So that the filler cap of a drone's spray tank cannot be lost in the field, a thin cord will tie it to this anchor on the tank's upright front face. The face has two blind M3 threads, 6.5 mm deep and level with each other, 20 mm apart but up to 1 mm out because moulded tanks vary; measured from the line through them, about 12 mm below and 17 mm above are free. A snagged cord may pull with 50 N, pesticide runs over the part, and it is needed 300 times a year.

The cord needs an eye with no sharp edge and no metal to corrode. I mill a small block of acetal, 31 × 9 × 6 mm, which resists most spray liquids and needs no mould at 300 a year.

The eye is a groove across the back, 6 mm wide and 2 mm deep. Against the tank it becomes a closed slot for the cord. Square edges would chafe the cord where it bends over them, so the slot's two mouths and the front edge, all round the block, are rounded by 1 mm. The 4 mm of plastic over the slot works as a short beam between the screws, and 50 N stresses it by about 11 MPa, against 10 MPa with square edges, which acetal carries easily.

The threads may be 1 mm out, so both screw holes are 1 mm longer than wide. That gives each M3 screw 0.7 mm either way. The counterbores are stretched by the same amount and are 3 mm deep, so the heads sit flush and catch no cord. With 3 mm of plastic under each head, an M3 × 8 screw reaches 5 mm into its thread and does not touch bottom.

CAD program (CadQuery, mm):

```python
"""Tether cleat.  an eye for a cord that the buyer may tie to the cap."""

import cadquery as cq

M3_CLEAR = 3.4
CLEAT_L = 31
CLEAT_H = 9
CLEAT_T = 6
CLEAT_SCREWS = 20
CLEAT_EYE = (6, 2)
CLEAT_ROUND = 1  # on the edges that the cord bends over
CLEAT_HEAD = (6, 3)
CLEAT_STRETCH = 1  # its screw holes and their counterbores are so much longer than wide
UP = (True, True, False)

part = (
    cq.Workplane("XY")
    .box(CLEAT_L, CLEAT_H, CLEAT_T, centered=UP)
    .edges("|Z")
    .fillet(1.5)
    .cut(cq.Workplane("XY").box(CLEAT_EYE[0], CLEAT_H, CLEAT_EYE[1], centered=UP))
)
# The slot's mouths and the front edges over them; the front round runs on about the block's corners
part = (
    part.edges()
    .filter(lambda e: abs(e.Center().x) < CLEAT_EYE[0] and abs(e.Center().y) > CLEAT_H / 4)
    .fillet(CLEAT_ROUND)
)
for width, depth in (CLEAT_HEAD, (M3_CLEAR, CLEAT_T)):
    part = (
        part.faces(">Z")
        .workplane(origin=(0, 0, CLEAT_T))
        .rarray(CLEAT_SCREWS, 1, 2, 1)
        .slot2D(width + CLEAT_STRETCH, width)
        .cutBlind(-depth)
    )

result = part
```
